We need a bracket that hangs an 8 g gear motor behind a walking robot's frame, in line with its crankshaft. Datum: the output axis at the gearbox's mounting face; x sideways, y up, z forward to the frame.

- Gearbox: pilot 5 mm in diameter and 1 mm high, entering from behind; tapped M2 ears at (8.5, 7) and (-8.5, -7), 5 mm deep.
- Frame pins: two of 1.2 mm at (±6.5, 14.5), ending at z = 0. They are the accurate reference.
- Belly: a flat sheet with its underside at y = -10 and M2 holes at x = ±7, z = 17.
- Soft sleeves on the pins end at z = 1.3.
- The rear feet swing in to x = ±13.8.

Stall torque is 29 mN·m, taken from the motor's shaft by a single crank pin 3 mm off the axis. The unit must come off with its motor by undoing two screws. Yearly need: 1,000, at low tooling cost.

The pins must decide where the motor sits, and the screws only hold it there. One L-shaped strip does both: an upright wall for the gearbox and a foot under the belly.

The wall has to fit in the 1.3 mm behind the sleeves, so 1 mm PVC leaves 0.3 mm. At stall the crank pin pushes on the motor's shaft with 29/3 or about 9.7 N, in a direction that turns with the crank. When it pushes sideways, frame pins and foot, 24.5 mm apart, take at most 5.1 N and 6.9 N. Even if the foot slipped and the two frame pins, 13 mm apart, took it all, each would bear 4.8 N sideways and, from the turning moment about them, (9.7 × 14.5 + 29)/13 or about 13 N up or down. Together that is about 14 N, which presses on the sheet in each hole with 14/(1.2 × 1) or about 12 MPa, and PVC carries that. The blank is die-cut, folded hot once at 1 mm inside radius, and drilled in one jig so that the pilot and pin holes agree.

The pilot's hole is 5.1 mm and the pin holes 1.3 mm. The foot's screw holes are 2.4 mm, loose for M2, so they do not fight the pins. The foot reaches 20 mm forward, 3 mm past its screws. A width of 23 mm takes both ears and stays 2 mm inside the swinging feet. The top corners are rounded to 1.2 mm.

The model, in build123d:

```python
"""Motor bracket. Lying on the face that carries the gearbox, with the hole for its pilot at the origin"""

import math
from build123d import *

T = 1  # PVC sheet
FOLD_R = 1
PLAY = 0.1  # general clearance between pieces
SCREW_HOLE = 2.1  # for M2
LOWER_PIVOT = (6.5, 14.5)
UPPER_PIVOT = (17.5, 16)
CLIP_R = 1.2
PLATE_BOTTOM = -10
FRAME_HALF = 14  # middle to a plate's outer face
HUB_BORE = 1.3  # hole for a frame pin of 1.2
BRACKET_OFF = 12  # from the rear plate
BRACKET_TOP = 17
BRACKET_W = 23
BRACKET_LAP = 6  # under the belly
BRACKET_SCREWS = [(-7, 10), (7, 10)]
BRACKET_SCREW_HOLE = 2.4  # wide, for the pivot pins locate the bracket
EARS = [(8.5, 7), (-8.5, -7)]  # the gearbox's tapped holes
PILOT_D = 5
OUTER_R = FOLD_R + T
INSIDE_HALF = FRAME_HALF - T
BRACKET_Y = FRAME_HALF + BRACKET_OFF
GEARBOX_Y = BRACKET_Y + T
BRACKET_Z = PLATE_BOTTOM - T
BRACKET_PROFILE = [(BRACKET_TOP, 0), (BRACKET_Z, 0), (BRACKET_Z, GEARBOX_Y - INSIDE_HALF + BRACKET_LAP)]
PIVOTS = [(side * x, z) for x, z in (LOWER_PIVOT, UPPER_PIVOT) for side in (-1, 1)]


def folded(profile):
    """Section of a strip folded along that face; the sheet lies inside its first fold."""
    runs = [Vector(*b) - Vector(*a) for a, b in zip(profile, profile[1:])]
    turns = [a.cross(b).Z for a, b in zip(runs, runs[1:])]
    hand = math.copysign(T, turns[0])
    normals = [Vector(-way.Y, way.X).normalized() for way in runs]
    pairs = zip([normals[0], *normals], [*normals, normals[-1]])
    inner = [Vector(*p) + (a + b) * (hand / (1 + a.dot(b))) for p, (a, b) in zip(profile, pairs)]
    with BuildSketch() as section:
        with BuildLine():
            FilletPolyline(*profile, radius=[OUTER_R if turn * hand > 0 else FOLD_R for turn in turns])
            FilletPolyline(*inner, radius=[FOLD_R if turn * hand > 0 else OUTER_R for turn in turns])
            Line(profile[0], inner[0])
            Line(profile[-1], inner[-1])
        make_face()
    return section.sketch


BRACKET_HOLES = [((0, 0), PILOT_D + PLAY), *[(p, HUB_BORE) for p in PIVOTS[:2]], *[(p, SCREW_HOLE) for p in EARS]]
BRACKET_FOOT_HOLES = [(x, BRACKET_Z, GEARBOX_Y - y) for x, y in BRACKET_SCREWS]

with BuildPart() as part:
    with BuildSketch(Plane.YZ):
        add(folded(BRACKET_PROFILE))
    extrude(amount=BRACKET_W / 2, both=True)
    fillet(part.edges().filter_by(Axis.Z).group_by(Axis.Y)[-1], CLIP_R)
    with BuildSketch():
        for at, d in BRACKET_HOLES:
            with Locations(at):
                Circle(d / 2)
    extrude(amount=T, mode=Mode.SUBTRACT)
    with Locations(*[Location(at, (90, 0, 0)) for at in BRACKET_FOOT_HOLES]):
        Hole(BRACKET_SCREW_HOLE / 2, T)

result = part.part
```
